Below the rear door of a white robot cabinet, a narrow strip of cover closes the gap down to the base. The datum is the cabinet floor's top, at the plane of the rear face; x runs forward.
- Visible face flush with the door and side panels. The cabinet's upright corners have a 50 mm radius that begins at y ±162.
- Door's lower edge at z 36. Side panels begin at y ±172.75. A black collar ends at z −7.5. Seams of about 1.5 mm beside the panels and under the door.
- The floor is 4 mm thick, its edge is at x 16, and it has M4 threads at x 30, y ±60.
- A hand may push inward with 30 N anywhere while filters are changed.
- Wiped with disinfectant; colour matches the panels.
- 100 a year.

The strip is 342.5 mm long and 41.5 mm high, and it needs feet, ribs and a slightly curved end on one thin face. Nylon powder printing makes that in one piece without a tool. It is then smoothed and painted white to match its neighbours.

The face is 3 mm thick and reaches 7 mm below the floor's top, so it hides the floor's edge. Two feet, 6 mm thick, run in to the threads and have 4.5 mm holes; a small rib ties each to the face.

The ends stand out about 100 mm beyond the feet, so a push there bends the strip with 3 N m. A plain 3 mm wall would see 48 MPa, about what the nylon can bear. A lip along the top edge, reaching 10 mm inward, brings it down to about 23 MPa.

The model, in CadQuery:

```python
"""Door sill. X forward, Y left, Z up, from the ground under the robot's drive axle; the brief's datum lies at x -412, z 350."""

import cadquery as cq

SIDES = (-1, 1)  # right, left
WALL = 3  # as thick as the formed ABS covers beside it
SEAM = 1.5
CORE_HALF = 212
REAR_X = -412
REAR_R = 50
PANEL_SEAM = 172
REAR_LOW = 343
DOOR_LOW = 386
DOOR_EDGE = -360


def both(x, y):
    return [(x, side * y) for side in SIDES]


CLEAR = {3: 3.4, 4: 4.5, 5: 5.5, 6: 6.6, 8: 9}  # ISO 273 clearance holes
PLATE = 4
CABINET_Z = 346
CABINET_TOP = CABINET_Z + PLATE
SILL_HOLES = both(-382, 60)
DUCT_HALF = 160


def block(x, y, z):
    """A box between the limits (low, high) on each axis."""
    return cq.Workplane("XY", origin=(x[0], y[0], z[0])).box(x[1] - x[0], y[1] - y[0], z[1] - z[0], centered=False)


def core_body(inset):
    """The rear of the robot's cabinet at the height of the sill, drawn in by inset."""
    half = CORE_HALF - inset
    body = block((REAR_X + inset, DOOR_EDGE), (-half, half), (REAR_LOW, top))
    return body.edges("|Z and <X").fillet(REAR_R - inset)


INSIDE_SEAMS = (SEAM / 2 - PANEL_SEAM, PANEL_SEAM - SEAM / 2)

top = DOOR_LOW - SEAM
sill = core_body(0).cut(core_body(WALL)).intersect(block((-500, DOOR_EDGE), INSIDE_SEAMS, (REAR_LOW, top)))

# stiffening lip and feet
sill = sill.union(block((REAR_X + 2, REAR_X + 13), (-DUCT_HALF, DUCT_HALF), (top - 3, top)))
for x, y in SILL_HOLES:
    sill = sill.union(block((REAR_X + 2, x + 8), (y - 11, y + 11), (CABINET_TOP, CABINET_TOP + 6)))
    sill = sill.union(block((REAR_X + 2, REAR_X + 13), (y - 2, y + 2), (CABINET_TOP, top)))

holes = (
    cq.Workplane("XY", origin=(0, 0, CABINET_TOP))
    .pushPoints(SILL_HOLES)
    .circle(CLEAR[4] / 2)
    .extrude(10, both=True)
)

result = sill.cut(holes)
```
